The lower of two plates that clamp a quadcopter's four arms, 50 a year, for flying in the sun; each arm pulls about 65 N in its plane, and a 38 mm wide battery lies flat underneath. From the underside's centre (nose −x), the arms lie at 45°, 19.5 mm wide, with M3 threads 36.8 and 51.8 mm out and grooves 2.2 mm wide and 1.3 mm deep, 5.5 mm either side of their axes, ending 51.1 mm out. On top go a board stack on M3 at 20 x 20 mm, a transmitter on M2 at 20 x 20 mm about x = 46.5 with wires beneath, a capacitor 12.5 mm across and 20 mm long lying crosswise at x = −29 from y = −15 to 5, an upright receiver 4 x 16 x 10 mm at x = 66, a 19 mm camera swinging back to x = −42, M2 guard screws at (−40.9, ±14.5), and a tail block at x = 69.3 with M2 screws at y = ±10.3, z = 3, and two 3.5 mm battery leads between them.

The arms and most of the electronics go onto this plate first, so it carries the locating features. I print it in ASA, which stands the sun, with the outer face down so that all of them point up.

- The plate is 4 mm thick. It grows to 6 mm at the tail, where M2 inserts lie in its edge.
- Rails 2 mm wide and 1 mm high fit the arms' grooves with 0.1 mm a side.
- Stack screw heads sit in 2.2 mm deep counterbores, so the battery lies flat. Each seat steps from a slot to a square, which prints as straight bridges. Collars with hexagonal pockets above keep the nuts from turning.
- Four 4 mm bosses lift the transmitter over its wires and give its inserts depth.
- Two saddles cradle the capacitor, and slotted posts take the receiver. Slots for cable ties run through to sunk channels in the belly.
- The tail notch, 12 mm wide, passes the battery leads; the nose notch is 21 mm wide.

The part in build123d (millimetres):

```python
"""Bottom plate."""

import math
from build123d import *

PLATE_T = 4
ARM_ANGLES = {"front left": 225, "front right": 135, "rear right": 45, "rear left": 315}
ARM_SCREWS = (36.8, 51.8)  # along each arm, from the centre
M3_CLEAR = 3.4
INSERT_L = 4
INSERT_M2_D = 3
INSERT_ROOM = 1  # behind an insert, for the melt
LEAD_IN = 0.3
NUT_M3 = (5.5, 2.4)
NOSE_X, TAIL_X = -45, 69.3
WAIST_W, TAIL_W, ROOT_W = 42, 35, 19.5
LOBE_SHOULDER, LOBE_TIP, LOBE_TIP_W = 49, 57.5, 8.6  # along the arm
NOSE_NOTCH_X, NOSE_NOTCH_W, NOSE_NOTCH_R = -38, 21, 5.5
NOSE_EAR = ((-49, 15.5), (-40.3, 20))  # outer edge of the ear that carries a guard
TAIL_ROOT = (40.3, 20.2)
TAIL_NOTCH_X, TAIL_NOTCH_W, TAIL_NOTCH_R = 61, 12, 4.5
PLATE_CHAMFER = 1.8
TAIL_PAD_X, TAIL_PAD_H = 64, 2  # the plates thicken round the lying inserts
VENT_CHAMFER = 0.7
GUARD_SCREW = (-40.9, 14.5)
TAIL_SCREW_Y, TAIL_SCREW_Z = 10.3, 3
KEY_X = (33, 51)
KEY_Y = 5.5
KEY_W = 2
KEY_H = 1
STACK_SINK, BRIDGE_STEP = (6.2, 2.2), 0.3  # the stack screws' heads lie below the belly's face, clear of the pack
NUT_COLLAR = (9, 1.5)
STACK_PITCH = 20
CAN_D = 12.5
CAN_L = 20
CAN_AT = (-29, 5)
CRADLE_Y, CRADLE = (-12, 1), (12, 2.4, 3)  # two saddles for the can
Z_CAN = PLATE_T + CAN_D / 2
VTX_X = 46.5
VTX_PITCH = 20
BOSS_D, BOSS_H = 6, 4  # the transmitter stands on four bosses, over the wires
RX_SIZE, RX_AT = (4, 16, 10), (66, 0, 13.2)
RX_POST, RX_WALL, RX_PLAY = 14.5, 1.1, 0.1  # it drops into two slotted posts this high, and the top plate shuts it in
TIE_SLOT, TIE_SINK = (2, 3.5), 1.3  # the ties for capacitor and battery leads pass through the bottom plate and lie sunk in its belly
CAN_TIE_Y, CAN_TIE_SPAN, LEAD_TIE_X = -7, 8, 25
BATTERY_LEAD_D = 3.5
ON_BASE = (Align.CENTER, Align.CENTER, Align.MIN)


def turned(x, y, angle):
    c, s = math.cos(math.radians(angle)), math.sin(math.radians(angle))
    return x * c - y * s, x * s + y * c


def rounded_outline(corners):
    """A face through corners (x, y, radius)."""
    if sum(a[0] * b[1] - b[0] * a[1] for a, b in zip(corners, [*corners[1:], corners[0]])) < 0:
        corners = corners[::-1]
    face = Face(Wire.make_polygon([(x, y) for x, y, _ in corners]))
    for x, y, radius in corners:
        if radius:
            face = face.fillet_2d(radius, [face.vertices().sort_by_distance((x, y, 0))[0]])
    return face


def both_sides(x, y):
    return [(x, -y), (x, y)]


def square_pattern(x, pitch):
    return [(x + i * pitch / 2, j * pitch / 2) for i in (-1, 1) for j in (-1, 1)]


ARM_HOLES = [turned(r, 0, angle) for angle in ARM_ANGLES.values() for r in ARM_SCREWS]
STACK_HOLES = square_pattern(0, STACK_PITCH)
VTX_HOLES = square_pattern(VTX_X, VTX_PITCH)


def plate_blank():
    """What both plates share: inner face on z = 0, chamfered outer face on top, pads, notch and insert seats at the tail."""
    lobe = [(*turned(LOBE_TIP, -LOBE_TIP_W / 2, 45), 4), (*turned(LOBE_TIP, LOBE_TIP_W / 2, 45), 4),
            (*turned(LOBE_SHOULDER, ROOT_W / 2, 45), 10), (WAIST_W / 2 - ROOT_W / math.sqrt(2), WAIST_W / 2, 8)]
    half = [(TAIL_X + 4, TAIL_W / 2 - 0.4, 0), (*TAIL_ROOT, 9), *lobe, *[(-x, y, r) for x, y, r in lobe[::-1]],
            (*NOSE_EAR[1], 3.5), (*NOSE_EAR[0], 0), (NOSE_EAR[0][0], NOSE_NOTCH_W / 2, 0), (NOSE_NOTCH_X, NOSE_NOTCH_W / 2, NOSE_NOTCH_R)]
    outline = rounded_outline(half + [(x, -y, r) for x, y, r in half[::-1]])
    with BuildPart() as plate:
        with BuildSketch(Plane.XY.offset(-TAIL_PAD_H)):
            add(outline)
        extrude(amount=PLATE_T + TAIL_PAD_H)
        chamfer(plate.faces().sort_by(Axis.Z)[-1].edges(), PLATE_CHAMFER)
        with BuildSketch(Plane.XZ):  # square ends, and the ramp up to the tail pad
            Polygon((NOSE_X, 0), (TAIL_PAD_X - TAIL_PAD_H, 0), (TAIL_PAD_X, -TAIL_PAD_H), (TAIL_X, -TAIL_PAD_H),
                    (TAIL_X, PLATE_T + 1), (NOSE_X, PLATE_T + 1), align=None)
        extrude(amount=LOBE_TIP, both=True, mode=Mode.INTERSECT)
        with BuildSketch(Plane.XY.offset(-TAIL_PAD_H)):
            with Locations((TAIL_X, 0)):
                RectangleRounded(2 * (TAIL_X - TAIL_NOTCH_X), TAIL_NOTCH_W, TAIL_NOTCH_R)
        extrude(amount=PLATE_T + TAIL_PAD_H, mode=Mode.SUBTRACT)
        chamfer([e for e in plate.faces().sort_by(Axis.Z)[-1].edges()
                 if e.center().X > TAIL_NOTCH_X - 1 and abs(e.center().Y) < TAIL_NOTCH_W / 2 + 0.1], VENT_CHAMFER)
        with Locations(*[(x, y, PLATE_T) for x, y in ARM_HOLES]):
            CounterSinkHole(M3_CLEAR / 2, M3_CLEAR / 2 + LEAD_IN, counter_sink_angle=90)
        with Locations(*[Plane.YZ.offset(TAIL_X) * Pos(y, PLATE_T - TAIL_SCREW_Z) for y in (-TAIL_SCREW_Y, TAIL_SCREW_Y)]):
            CounterSinkHole(INSERT_M2_D / 2, INSERT_M2_D / 2 + LEAD_IN, INSERT_L + INSERT_ROOM, 90)
    return plate.part


def over_receiver(z, top):
    """The places, either side of the tail notch, of what holds the receiver's ends, and the size of each block."""
    inner, outer = TAIL_NOTCH_W / 2 + 0.2, RX_SIZE[1] / 2 + RX_PLAY + RX_WALL
    return [(x, y, z) for x, y in both_sides(RX_AT[0], (inner + outer) / 2)], (RX_SIZE[0] + 2 * (RX_PLAY + RX_WALL), outer - inner, top - z)


blank = Pos(0, 0, PLATE_T) * Rot(180, 0, 0) * plate_blank()
posts, post = over_receiver(PLATE_T, RX_POST)
with BuildPart() as plate:
    add(blank)
    with BuildSketch(Plane.XY.offset(PLATE_T)):  # rails for the arms
        with PolarLocations(sum(KEY_X) / 2, len(ARM_ANGLES), 45):
            with Locations(*both_sides(0, KEY_Y)):
                SlotOverall(KEY_X[1] - KEY_X[0], KEY_W)
    extrude(amount=KEY_H)
    with Locations(*[(CAN_AT[0], y, PLATE_T) for y in CRADLE_Y]):
        Box(*CRADLE, align=ON_BASE)
    with Locations(Plane.XZ.offset(CAN_L / 2 - CAN_AT[1]) * Pos(CAN_AT[0], Z_CAN + 0.05)):
        Cylinder(CAN_D / 2, CAN_L, mode=Mode.SUBTRACT)
    with Locations(*posts):
        Box(*post, align=ON_BASE)
    with BuildSketch(Plane.XY.offset(RX_AT[2] - RX_SIZE[2] / 2)):
        with Locations(RX_AT[:2]):
            Rectangle(RX_SIZE[0] + 2 * RX_PLAY, RX_SIZE[1] + 2 * RX_PLAY)
    extrude(amount=RX_SIZE[2], mode=Mode.SUBTRACT)
    for at, span in ((Pos(CAN_AT[0], CAN_TIE_Y), CAN_TIE_SPAN), (Pos(LEAD_TIE_X, 0) * Rot(0, 0, 90), 2 * BATTERY_LEAD_D)):
        with Locations(at):
            Box(span, TIE_SLOT[1], TIE_SINK, align=ON_BASE, mode=Mode.SUBTRACT)
            with GridLocations(span + TIE_SLOT[0], 0, 2, 1):
                Box(*TIE_SLOT, PLATE_T, align=ON_BASE, mode=Mode.SUBTRACT)
    with Locations(*[(x, y, PLATE_T) for x, y in VTX_HOLES]):
        Cylinder(BOSS_D / 2, BOSS_H, align=ON_BASE)
        with Locations((0, 0, BOSS_H)):
            CounterSinkHole(INSERT_M2_D / 2, INSERT_M2_D / 2 + LEAD_IN, INSERT_L + INSERT_ROOM, 90)
    with Locations(*[(x, y, PLATE_T) for x, y in both_sides(*GUARD_SCREW)]):
        CounterSinkHole(INSERT_M2_D / 2, INSERT_M2_D / 2 + LEAD_IN, counter_sink_angle=90)
    with BuildSketch(Plane.XY.offset(PLATE_T)):  # collars keep the stud nuts from turning
        with Locations(*STACK_HOLES):
            Circle(NUT_COLLAR[0] / 2)
            RegularPolygon(NUT_M3[0] / 2 + 0.1, 6, major_radius=False, mode=Mode.SUBTRACT)
    extrude(amount=NUT_COLLAR[1])
    with Locations(Plane.XY.rotated((180, 0, 0))):
        with Locations(*STACK_HOLES):
            CounterBoreHole(M3_CLEAR / 2, STACK_SINK[0] / 2, STACK_SINK[1])
    with BuildSketch(Plane.XY.offset(STACK_SINK[1])):  # a slot, then a square: each seat prints as straight bridges
        with Locations(*STACK_HOLES):
            Circle(STACK_SINK[0] / 2)
        Rectangle(2 * STACK_PITCH, STACK_PITCH + M3_CLEAR, mode=Mode.INTERSECT)
        Rectangle(2 * STACK_PITCH, STACK_PITCH - M3_CLEAR, mode=Mode.SUBTRACT)
    extrude(amount=BRIDGE_STEP, mode=Mode.SUBTRACT)
    with Locations(*[(x, y, STACK_SINK[1]) for x, y in STACK_HOLES]):
        Box(M3_CLEAR, M3_CLEAR, 2 * BRIDGE_STEP, align=ON_BASE, mode=Mode.SUBTRACT)

result = plate.part
```
